- Carries a 44 g fan rotor at 16,000 rpm, round the clock for five years.
- Zero is the lower face of the lower bearing.
- Two 693 bearings, 3 mm bore, sit at 0 to 4 and 20 to 24 mm. The shaft enters them from above, already fixed in the rotor, and must slide through by hand.
- Rotor boss: 3.00 mm reamed bore, from 28 to 32.6 mm, held by a press fit. The only torque on this fit is the bearings' drag, under 1 mN·m: magnet and impeller both sit on the rotor's yoke, so the motor's torque bypasses the shaft. Along the axis the fit holds the 2.6 N preload and the impeller's thrust.
- A DIN 6799 clip, size 2.3 and 0.6 mm thick, bears on the lower bearing's inner ring from below and takes a 2.6 N preload.
- A label closes the space at -2.8 mm; the hub's top is at 34 mm.
- 500,000 a year.

The same pin must slip through two bearings and grip in a boss, so it gets two diameters. Up to the boss it is 2.99 mm, which slides through both inner rings. From there on it is 3.02 mm and presses into the 3.00 mm bore. The larger end never has to pass a bearing.

I turn it from 420 stainless, harden it and grind it all along. The hard surface resists wear if an inner ring creeps round, and the steel needs no plating that would upset the fits.

It is 35 mm long, from -2 to 33 mm, which keeps it between the label and the hub's top. The clip's groove is 2.3 mm in diameter and 0.65 mm wide, so the 0.6 mm clip drops in with little play. It leaves 1.4 mm of shaft below to hold the clip. A 0.3 mm chamfer at each end leads into bearings and boss.

CAD program (CadQuery, mm):

```python
"""Shaft, with its lower end at z = 0, which is -2 mm in the brief.

SHAFT_BOTTOM, SHAFT_TOP, TUBE_BOTTOM and BOSS_BOTTOM are heights in the whole fan module, where the brief's zero lies at TUBE_BOTTOM = 9.
"""

import cadquery as cq

SHAFT_D, SHAFT_BOTTOM, SHAFT_TOP = 3, 7, 42
JOURNAL_D, SHAFT_SEAT_D = SHAFT_D - 0.01, SHAFT_D + 0.02  # slips in the bearings, presses in the boss
CLIP_GROOVE_D, CLIP_D, CLIP_T = 2.3, 6, 0.6  # DIN 6799
TUBE_BOTTOM = 9
BOSS_BOTTOM = 37


def sleeve(bore, d, length):
    return cq.Workplane("XY").circle(d / 2).circle(bore / 2).extrude(length)


length, seat, groove = SHAFT_TOP - SHAFT_BOTTOM, BOSS_BOTTOM - SHAFT_BOTTOM, TUBE_BOTTOM - CLIP_T - SHAFT_BOTTOM
shaft = (
    cq.Workplane("XY")
    .circle(JOURNAL_D / 2)
    .extrude(seat)
    .faces(">Z")
    .workplane()
    .circle(SHAFT_SEAT_D / 2)
    .extrude(length - seat)
    .faces("<Z or >Z")
    .edges()
    .chamfer(0.3)
    .cut(sleeve(CLIP_GROOVE_D, CLIP_D, CLIP_T + 0.05).translate((0, 0, groove)))
)

result = shaft
```
